Two leads leave a motor's encoder cover through a small housing that must hold them when a fitter pulls or twists. It stands on a flat pad 32.6 mm wide; measured from the middle of the block's rear edge, the pad has M2.5 threads 12.4 mm to either side at 12 and 22.8 mm forward, and a 17 x 14.5 mm wire opening centred at 12.75 mm. A 2 mm rubber seal lies between, to be squeezed to 1.6 mm, and its 4 mm thick grommet closes the front round the leads. The leads, 5.6 and 5 mm thick, run forward 4 mm right and left of centre, 8 mm above the pad, and carry square ferrules 3 mm long, 6.6 and 6 mm across. Height above the pad is limited to 20 mm. Water jets and 95 °C are normal, and 20,000 are wanted a year.

The block holds the ferrules by shape, not by friction; the ferrules in turn hold the jackets by the squeeze of their crimp. Behind the grommet stand two 1.6 mm ribs, slotted 5.8 and 5.2 mm wide for the jackets. Between them each ferrule lies in a pocket 3.2 mm long. The ribs stop pull and push, and the pocket's flat sides stop twist.

All this opens downward, so a plain two-part mould forms it in glass-filled PA6, with 1.8 mm walls and 1° of draft, but 0.5° in the ferrules' pockets and 0.65° in the screw sinks. The roof thins to 1.4 mm over the larger ferrule and 1.2 mm over the grommet, and the walls round the sinks to just over 1 mm. The block is 32 x 26.5 mm and 11.2 mm high, 12.8 mm above the pad with the seal in place.

A 16 x 10 mm arch in the front wall takes the grommet, and its rounded top presses the rubber evenly. Round each screw a 1.6 mm collar passes through the seal and lands on the pad, so tightening cannot crush the rubber. The screw heads sit in 4.9 mm sinks. The sides and rear slope in flat facets.

CAD program (FreeCAD, mm):

```python
"""Outlet block.

The origin is the middle of the base's rear edge: x runs to the right, y forward, z up. The pad lies at z = -1.6, under the squeezed seal.
"""

import math
import FreeCAD as App
import Part
from FreeCAD import Vector

PLASTIC_DRAFT = 1
OUTLET_W, OUTLET_L, OUTLET_H, OUTLET_SIDE_H, OUTLET_RIDGE_W = 32, 26.5, 11.2, 7.6, 15
OUTLET_REAR_H = 5.8
OUTLET_SLOPE_L = 6.5
OUTLET_WALL = 1.8
OUTLET_SCREW_X, OUTLET_SCREW_YS, OUTLET_SINK_D = 12.4, (12, 22.8), 4.9
OUTLET_SEAT_H = 2.4
OUTLET_HOLE = 2.8
OUTLET_COLLAR_D = 4.6
OUTLET_GAP = 1.6
MOUTH_W = 16
MOUTH_H = 10
MOUTH_R = 3.6
MOUTH_L = 4
GRIP_T, GRIP_W, GRIP_PLAY = 1.6, 19.2, 0.2  # strain relief: each jacket's square ferrule lies in a pocket between two slotted ribs
FERRULE_T = 0.5
FERRULE_L = 3
GRIP_L = 2 * GRIP_T + FERRULE_L + GRIP_PLAY
LEAD_X, LEAD_H, POWER_LEAD_D, SIGNAL_LEAD_D = 4, 6.4, 5.6, 5  # LEAD_H counts from the block's base, 1.6 above the pad
OUTLET_LEADS = ((LEAD_X, POWER_LEAD_D), (-LEAD_X, SIGNAL_LEAD_D))


def lean(height, degrees):
    return height * math.tan(math.radians(degrees))


OUTLET_SCREWS = [(side * OUTLET_SCREW_X, y) for side in (-1, 1) for y in OUTLET_SCREW_YS]


def polygon(points):
    return Part.makePolygon(points + points[:1])


def half_section(points, y=0):
    """A closed (x, z) outline as an upright face."""
    return Part.Face(polygon([Vector(x, y, z) for x, z in points]))


def rectangle(x, y, z, length, width, r=0):
    """A level rectangle about (x, y), with corners of radius r."""
    a, b = length / 2 - r, width / 2 - r
    corners = [Vector(x + i * a, y + j * b, z) for i, j in ((1, 1), (-1, 1), (-1, -1), (1, -1))]
    if r == 0:
        return polygon(corners)
    arcs = [Part.makeCircle(r, c, Vector(0, 0, 1), 90 * i, 90 * i + 90) for i, c in enumerate(corners)]
    edges = []
    for i, arc in enumerate(arcs):
        following = arcs[(i + 1) % 4]
        edges += [arc, Part.makeLine(arc.Vertexes[-1].Point, following.Vertexes[0].Point)]
    return Part.Wire(edges)


def drafted_block(x, y, length, width, top, draft, r=0):
    """A block from z = top down to the base, where the draft has narrowed it."""
    inset = lean(top, draft)
    foot_r = r - inset if r else 0
    return Part.makeLoft([rectangle(x, y, top, length, width, r),
                          rectangle(x, y, 0, length - 2 * inset, width - 2 * inset, foot_r)], True, True)


def outlet_plan(inset=0, z=0):
    w, ridge, slant = OUTLET_W / 2 - inset, OUTLET_RIDGE_W / 2 - lean(inset, 22.5), (OUTLET_W - OUTLET_RIDGE_W) / 2 + lean(inset, 22.5)
    return polygon([Vector(x, y, z) for x, y in (
        (ridge, inset), (w, slant), (w, OUTLET_L - inset), (-w, OUTLET_L - inset), (-w, slant), (-ridge, inset))])


def outlet_body(inset=0):
    """The block's faceted outside, or with an inset its hollow."""
    w, ridge, drop = OUTLET_W / 2, OUTLET_RIDGE_W / 2, 1.1 * inset
    body = Part.makeLoft([outlet_plan(inset), outlet_plan(inset + lean(OUTLET_H, PLASTIC_DRAFT), OUTLET_H)], True, True)
    roof = half_section([(w, 0), (w, OUTLET_SIDE_H - drop), (ridge, OUTLET_H - drop), (-ridge, OUTLET_H - drop), (-w, OUTLET_SIDE_H - drop), (-w, 0)])
    body = body.common(roof.extrude(Vector(0, OUTLET_L, 0)))
    slope = Part.makeBox(2 * OUTLET_W, 2 * OUTLET_L, OUTLET_L, Vector(-OUTLET_W, -OUTLET_L, -inset))
    slope.rotate(Vector(0, 0, 0), Vector(1, 0, 0), math.degrees(math.atan2(OUTLET_H - OUTLET_REAR_H, OUTLET_SLOPE_L)))
    slope.translate(Vector(0, 0, OUTLET_REAR_H))
    return body.cut(slope)


def outlet_mouth():
    """The arch in the block's front wall that the grommet fills."""
    w, h = MOUTH_W / 2, MOUTH_H
    arch = half_section([(w + lean(h, 2), 0), (w, h), (-w, h), (-w - lean(h, 2), 0)], OUTLET_L)
    mouth = arch.extrude(Vector(0, -MOUTH_L, 0))
    corners = [e for e in mouth.Edges if e.CenterOfMass.z > h - 0.01 and abs(e.Length - MOUTH_L) < 0.001]
    return mouth.makeFillet(MOUTH_R, corners)


def outlet_screw_holes():
    r = OUTLET_SINK_D / 2
    section = half_section([(0, -OUTLET_GAP), (OUTLET_HOLE / 2, -OUTLET_GAP), (OUTLET_HOLE / 2 + lean(OUTLET_SEAT_H, 1), OUTLET_SEAT_H), (r - 0.1, OUTLET_SEAT_H),
                            (r, OUTLET_H), (0, OUTLET_H)])
    hole = section.revolve(Vector(0, 0, 0), Vector(0, 0, 1), 360)
    return [hole.translated(Vector(x, y, 0)) for x, y in OUTLET_SCREWS]


def outlet_grip():
    """Stands behind the grommet; the ferrules' pockets leave a rib at each of its ends."""
    return drafted_block(0, OUTLET_L - MOUTH_L - GRIP_L / 2, GRIP_W, GRIP_L, OUTLET_H, PLASTIC_DRAFT)


def ferrule_pockets():
    """For each lead a slot through both ribs, and between them a pocket whose flat sides keep the ferrule from turning."""
    pockets = []
    for x, d in OUTLET_LEADS:
        r, side = (d + GRIP_PLAY) / 2, d + 2 * FERRULE_T + GRIP_PLAY
        foot = r + lean(LEAD_H, PLASTIC_DRAFT)
        y = OUTLET_L - MOUTH_L + 1
        left, right = Vector(x - r, y, LEAD_H), Vector(x + r, y, LEAD_H)
        foot_left, foot_right = Vector(x - foot, y, 0), Vector(x + foot, y, 0)
        outline = Part.Wire([
            Part.makeLine(left, foot_left),
            Part.makeLine(foot_left, foot_right),
            Part.makeLine(foot_right, right),
            Part.Arc(right, Vector(x, y, LEAD_H + r), left).toShape(),
        ])
        pockets.append(Part.Face(outline).extrude(Vector(0, -GRIP_L - 1.2, 0)))
        pockets.append(drafted_block(x, OUTLET_L - MOUTH_L - GRIP_L / 2, side, FERRULE_L + GRIP_PLAY, LEAD_H + side / 2, -PLASTIC_DRAFT / 2))
    return pockets


def outlet_hollow():
    boss_r = OUTLET_SINK_D / 2 + 1
    hollow = outlet_body(OUTLET_WALL)
    for x, y in OUTLET_SCREWS:
        front = y == OUTLET_SCREW_YS[-1]
        boss = drafted_block(x + math.copysign(boss_r, x), y + 2 * front, 4 * boss_r + 0.4, 2 * boss_r + 0.4 + 4 * front, OUTLET_H, PLASTIC_DRAFT, 3)
        hollow = hollow.cut(boss)
    hollow = hollow.cut(outlet_grip())
    for pocket in ferrule_pockets():
        hollow = hollow.fuse(pocket)
    return hollow.fuse(outlet_mouth()).removeSplitter()


part = outlet_body().cut(outlet_hollow())
for x, y in OUTLET_SCREWS:  # collars that limit the seal's squeeze
    part = part.fuse(Part.makeCone(OUTLET_COLLAR_D / 2 - lean(OUTLET_GAP, PLASTIC_DRAFT), OUTLET_COLLAR_D / 2, OUTLET_GAP, Vector(x, y, -OUTLET_GAP)))
for hole in outlet_screw_holes():
    part = part.cut(hole)

result = part.removeSplitter()
Part.show(result)
```
